- The visible face of a battery drawer, level with a carrier's side. Datum: middle of its lower edge, seen from outside.
- Opening in the side: 610 x 146 mm. The steel tray behind lies 20 mm in from the outer face.
- Tray threads: M5 at (±270, 23), (±270, 111) and (0, 28).
- Recessed handle: 168 x 66 pocket at (0, 90), flange 204 x 85, screws 3.5 mm at x ±93, 25 mm above and below its middle.
- Two latches at x ±195.5, 34 mm wide; their knobs rise to 108 mm, with fingers round them, and their bolts leave downward.
- Guide rails, 66 mm high about y 56, reach to x ±292 from both sides.
- The tray's runners slide in these rails. They are 6 mm thick and 40 high about y 56, lie on the tray's sides at x ±290, and end 1 mm behind the outer face.
- Pulled by hand at the handle, up to 300 N; knocked by trolleys.
- Must match painted panels; 60 a year.

The face has to fill 20 mm of depth, take paint and survive trolleys. A folded steel front would need brackets to fill that depth. Solid ABS plate fills it by itself, dents little, and is routed without a tool of its own.

It is 605 x 143 x 20 mm, which leaves 2.5 mm each side of the opening.

Two slots, 63 mm wide and 122 high, give fingers room round the latches. They are open at the bottom, where the bolts leave. Above them 21 mm of plate remains. The handle's hole is 169 x 67, with 2.8 mm pilot holes for its screws. Each end has a notch 13 mm deep and 69 high for the guide rail and the runner in it; sideways it clears the rail by 2.5 mm and the runner by 0.5, and it leaves 1.5 mm above and below the rail. A further notch, 120 x 6, lies in the middle of the lower edge.

All inside corners have a 4.5 mm radius, so an 8 mm cutter makes them in one pass. Five countersunk screws take the pull into the tray and lie flush.

The model, in OpenSCAD:

```openscad
// Cassette front. Lies on its back, x along the vehicle.

$fn = 96;

FASCIA = [605, 143, 20];
FASCIA_NOTCH = [120, 6];
FASCIA_SCREWS = [[-270, 23], [270, 23], [-270, 111], [270, 111], [0, 28]];
LATCH_Y = 195.5;
LATCH_SLOT = [63, 122];
HANDLE_Z = 90;
HANDLE_POCKET = [168, 66];
HANDLE_SCREWS = [for (y = [-93, 93], z = [-25, 25]) [y, z]];
TRACK = [610, 66, 10];
RUNNER_Z = 56;
TRAY_Y = 290;
CLEAR_5 = 5.5;
SUNK_HEAD = 2.24;  // ISO 10642, in diameters

long = FASCIA[0];
high = FASCIA[1];
thick = FASCIA[2];
eps = 0.01;

module rounded_rectangle(width, height, r = 4.5) {
    offset(r = r)
        square([width - 2 * r, height - 2 * r], center = true);
}

module outline() {
    difference() {
        translate([-long / 2, 0])
            square([long, high]);
        for (x = [-LATCH_Y, LATCH_Y])
            translate([x, 0])
                rounded_rectangle(LATCH_SLOT[0], 2 * LATCH_SLOT[1]);
        rounded_rectangle(FASCIA_NOTCH[0], 2 * FASCIA_NOTCH[1]);
        for (x = [-long / 2, long / 2])
            translate([x, RUNNER_Z])
                rounded_rectangle(long - 2 * TRAY_Y + 1, TRACK[1] + 3);
        translate([0, HANDLE_Z])
            rounded_rectangle(HANDLE_POCKET[0] + 1, HANDLE_POCKET[1] + 1);
    }
}

// Through hole with a 90 degree countersink at the top face
module countersunk_hole(d, head_r) {
    translate([0, 0, -eps])
        cylinder(h = thick + 2 * eps, d = d);
    translate([0, 0, thick - head_r])
        cylinder(h = head_r + eps, r1 = 0, r2 = head_r + eps);
}

difference() {
    linear_extrude(height = thick)
        outline();
    for (p = FASCIA_SCREWS)
        translate(p)
            countersunk_hole(CLEAR_5, 5 * SUNK_HEAD / 2);
    for (p = HANDLE_SCREWS)
        translate([p[0], HANDLE_Z + p[1], -eps])
            cylinder(h = thick + 2 * eps, r = 1.4);
}
```
